- Body of a soft gripper: holds three air-driven fingers and feeds them from one line. Datum: top face, on the axis.
- Above: a 50 mm steel collar; its 13.9 mm stem, 6 mm long, carries an O-ring. At radius 20: M3 threads (30, 150, 270 degrees) and a 3 mm dowel (16).
- Fingers: at 90, 210 and 330 degrees, leaning 30 outward. Gripping faces start at radius 26.5, 40 mm down. Root: D-shaped, 26.4 × 22 mm; above it a 24.2 × 19.8 mm neck, 7.7 high, squeezed to 7.
- In each neck a rigid boss, 15.4 × 11 mm, rises 9.5 mm, with an M4 thread 9 mm behind the gripping face and an air hole 4.8 mm beside it.
- M5 fitting from the side; up to 1.6 bar.
- Load: 0.58 N m a root. Fruit reaches to 61 mm down.
- Food contact, rinsed daily, no exposed finger screws; 300 a year.

PET suits food contact and is stiff enough for 0.58 N m a finger. At 300 a year a mould with side cores for three leaning sockets is hard to repay, so the neck is turned from bar and the arms are milled.

Each socket is 7 mm deep with a 1.5 mm wall. In its floor a 2.5 mm recess takes the boss, so the boss sets the squeeze and carries the shear. The M4 screws come down at the sockets' lean from inside the neck; their bores open under the collar and stay dry.

The stem fits a 14 mm chamber, 22 mm deep. Three equal 3.3 mm channels run from it to the sockets, so the fingers move together. The fitting screws into a brass insert between two arms. A shallow groove in the top holds the face seal.

The palm ends 31.5 mm down, well clear of the fruit. Blends of 4 mm at the neck and 5 mm between the arms are easy to rinse. One flat takes a badge.

The part in build123d (millimetres):

```python
"""Hub."""

import math
from functools import cache
from build123d import *

FINGERS = 3
EDGE = 0.4  # broken edges and small lead-ins
LEAD_IN = 0.8  # where a seal goes in
M3_CLEAR, M4_CLEAR = 3.4, 4.3
M3_BORE, M4_BORE = 6.5, 7.5
PIN_D = 3
LOCATOR_IN = 4.5
COLLAR_SCREW_R = 20
HUB_D, HUB_NECK_H, HUB_NECK_FILLET = 50, 10, 2.5
PALM_DROP = 31.5
LEAN = 30  # of the sockets, from the tool axis
ROOT_R, ROOT_DROP = 26.5, 40  # where a finger's gripping face leaves its socket
SHOULDER_DROP, SHOULDER_SLOPE, SHOULDER_FILLET = 9.5, 30, 4
CROTCH_FILLET, NECK_BLEND = 5, 4
SOCKET_PROUD, SOCKET_WALL, SOCKET_DEPTH = 0.5, 1.5, 7  # wall and depth
PAD_ANGLE, PAD_R, PAD_W, PAD_DROP, PAD_FILLET, PAD_BLEND = 30, 24.5, 34, 18, 1, 2.6  # the flat for the badge
INLET_ANGLE, INLET_DROP, INLET_SEAT_R, INLET_SEAT_D = 150, 19, 15.5, 11
INLET_INSERT_D, INLET_INSERT_L, INLET_BORE = 6, 6, 4.2  # an M5 insert takes the fitting
CHAMBER_D, CHAMBER_DEPTH = 14, 22
CHANNEL_D, CHANNEL_AIM = 3.3, 11  # the channels aim at the axis so far under the top
FACE_GROOVE_R = 23.1
FACE_GROOVE_W = 1.5
FACE_GROOVE_DEPTH = 0.8
COLLAR_SCREW_SEAT = 5.8
HUB_DOWEL_ANGLE = 16  # the collar fits one way only
FINGER_SCREW_SEAT = 21.5
FINGER_W = 26.4
ROOT_T = 22
BACK_FILLET = 12
FACE_FILLET = 3
ROOT_WALL = 3.4  # of the finger's root, round the rigid part that carries the boss
BEAD_W = 1.5
BEAD_ROOM = 0.5
INSERT_BOSS_H = 2.5
SCREW_Y = 9
AIR_X = 4.8
COLLAR_SCREW_ANGLES = [PAD_ANGLE + 360 / FINGERS * k for k in range(FINGERS)]
SOCKET_W = FINGER_W + 2 * SOCKET_PROUD
SOCKET_INSET = SOCKET_WALL - SOCKET_PROUD
BEAD_INSET = ROOT_WALL + BEAD_W
BOSS_INSET = BEAD_INSET + BEAD_ROOM
BOSS_TOP = SOCKET_DEPTH + INSERT_BOSS_H
SEATS = [Rot(0, 0, 360 / FINGERS * k) * Pos(0, ROOT_R, -ROOT_DROP) * Rot(LEAN, 0, 0) for k in range(FINGERS)]
UP = (Align.CENTER, Align.CENTER, Align.MIN)
DOWN = (Align.CENTER, Align.CENTER, Align.MAX)


def polar(r, angle, z=0):
    return Vector(r * math.cos(math.radians(angle)), r * math.sin(math.radians(angle)), z)


def radial(r, angle, z):
    """A place on a radius, with its z outward and its x along the tangent."""
    return Plane(polar(r, angle, z), x_dir=polar(1, angle + 90), z_dir=polar(1, angle)).location


def turned(*points):
    """The half section through (radius, z) points, to revolve about z."""
    with BuildSketch(Plane.XZ) as section:
        with BuildLine():
            Polyline(*points, close=True)
        make_face()
    return section.sketch


def d_shape(width, front, back, back_r, front_r, lean=0):
    """Flat toward the fruit, round at the back; its sides lean in by lean degrees."""
    half, back_half = width / 2, width / 2 - (back - front) * math.tan(math.radians(lean))
    with BuildSketch() as outline:
        Polygon((-half, front), (half, front), (back_half, back), (-back_half, back), align=None)
        fillet(outline.vertices().group_by(Axis.Y)[-1], back_r)
        fillet(outline.vertices().group_by(Axis.Y)[0], front_r)
    return outline.sketch


def root_shape(inset):
    """The finger's root section, made smaller all round."""
    return d_shape(FINGER_W - 2 * inset, inset, ROOT_T - inset, BACK_FILLET - inset, max(FACE_FILLET - inset, 2.2))


def channel(seat):
    """An air channel's mouth in the floor of a socket, its way, and its length to the chamber."""
    mouth = (seat * Pos(AIR_X, SCREW_Y, BOSS_TOP)).position
    way = Vector(0, 0, -CHANNEL_AIM) - mouth
    return mouth, way.normalized(), way.length * (1 - CHAMBER_D / 2 / math.hypot(mouth.X, mouth.Y)) + CHANNEL_D * 0.75


def shoulder_z(r):
    return -SHOULDER_DROP - (r - HUB_D / 2) * math.tan(math.radians(SHOULDER_SLOPE))


@cache
def hub_skin():
    """The hub's outside: a neck that flows into three leaning arms, and the badge's pad between two of them."""
    inner_r, web = HUB_D / 2 - 10, ROOT_R + 1.5
    with BuildPart() as arm:
        extrude(SEATS[0] * root_shape(-SOCKET_PROUD), ROOT_DROP + 5)
        with BuildSketch(Plane.YZ):
            Polygon((0, -PALM_DROP), (web, -PALM_DROP), (web - PALM_DROP * math.tan(math.radians(LEAN)), 0), (0, 0), align=None)
        extrude(amount=SOCKET_W / 2, both=True)
        revolve(turned((0, -60), (60, -60), (60, shoulder_z(60)), (inner_r, shoulder_z(inner_r)), (0, shoulder_z(inner_r))), Axis.Z, mode=Mode.INTERSECT)
        shoulder = arm.faces().filter_by(GeomType.CONE)[0]
        fillet([e for e in shoulder.edges() if e.center().Z < shoulder_z(inner_r + 1)], SHOULDER_FILLET)
    with BuildPart() as neck:
        Cylinder(HUB_D / 2, HUB_NECK_H, align=DOWN)
        fillet(neck.edges().sort_by(Axis.Z)[0], HUB_NECK_FILLET)
    with BuildPart() as pad:
        with Locations(Rot(0, 0, PAD_ANGLE) * Pos(PAD_R, 0, -PALM_DROP)):
            Box(PAD_R - inner_r, PAD_W, PALM_DROP - PAD_DROP, align=(Align.MAX, Align.CENTER, Align.MIN))
        fillet(pad.edges().group_by(Axis.Z)[-1].sort_by(Axis((0, 0, 0), polar(1, PAD_ANGLE)))[-1], PAD_FILLET)
    with BuildPart() as hub:
        with PolarLocations(0, FINGERS):
            add(arm.part)
        with BuildSketch(Plane.XY.offset(-PALM_DROP)) as core:
            with PolarLocations(0, FINGERS):
                Rectangle(SOCKET_W, inner_r - 3, align=(Align.CENTER, Align.MIN))
            fillet(core.vertices().sort_by_distance((0, 0, 0))[:FINGERS], CROTCH_FILLET)
        extrude(amount=PALM_DROP - HUB_NECK_H + 2)
        arms = hub.part
        add(neck.part)
        fillet(new_edges(arms, neck.part, combined=hub.part), NECK_BLEND)
        branches = hub.part
        add(pad.part)
        fillet([e for e in new_edges(branches, pad.part, combined=hub.part) if e.center().Z > 0.1 - PALM_DROP], PAD_BLEND)
    return hub.part


with BuildPart() as hub:
    add(hub_skin())
    revolve(turned((0, 0), (CHAMBER_D / 2 + EDGE, 0), (CHAMBER_D / 2, -LEAD_IN), (CHAMBER_D / 2, -CHAMBER_DEPTH), (0, -CHAMBER_DEPTH)), Axis.Z, mode=Mode.SUBTRACT)
    with BuildSketch():
        Circle(FACE_GROOVE_R + FACE_GROOVE_W / 2)
        Circle(FACE_GROOVE_R - FACE_GROOVE_W / 2, mode=Mode.SUBTRACT)
    extrude(amount=-FACE_GROOVE_DEPTH, mode=Mode.SUBTRACT)
    with Locations(*[Pos(polar(COLLAR_SCREW_R, a, -ROOT_DROP)) * Rot(180, 0, 0) for a in COLLAR_SCREW_ANGLES]):
        CounterBoreHole(M3_CLEAR / 2, M3_BORE / 2, ROOT_DROP - COLLAR_SCREW_SEAT)
    with Locations(polar(COLLAR_SCREW_R, HUB_DOWEL_ANGLE)):
        Hole(PIN_D / 2, LOCATOR_IN)
    for seat in SEATS:
        extrude(seat * root_shape(SOCKET_INSET), SOCKET_DEPTH, mode=Mode.SUBTRACT)
        extrude(seat * root_shape(BOSS_INSET), BOSS_TOP, mode=Mode.SUBTRACT)
        rim = hub.faces().filter_by(Plane(seat)).sort_by_distance(seat.position)[0]
        chamfer(rim.inner_wires()[0].edges(), LEAD_IN)
        with Locations(seat * Pos(0, SCREW_Y, FINGER_SCREW_SEAT)):
            Cylinder(M4_BORE / 2, ROOT_DROP, align=UP, mode=Mode.SUBTRACT)
            Cylinder(M4_CLEAR / 2, FINGER_SCREW_SEAT, align=DOWN, mode=Mode.SUBTRACT)
        mouth, way, length = channel(seat)
        with Locations(Plane(mouth - way * 1.2, z_dir=way)):
            Cylinder(CHANNEL_D / 2, length + 1.2, align=UP, mode=Mode.SUBTRACT)
    with Locations(radial(INLET_SEAT_R, INLET_ANGLE, -INLET_DROP)):
        Cylinder(INLET_SEAT_D / 2, 10, align=UP, mode=Mode.SUBTRACT)
        Cylinder(INLET_INSERT_D / 2, INLET_INSERT_L + 1, align=DOWN, mode=Mode.SUBTRACT)
        Cylinder(INLET_BORE / 2, INLET_SEAT_R - CHAMBER_D / 2 + 1, align=DOWN, mode=Mode.SUBTRACT)

result = hub.part
```
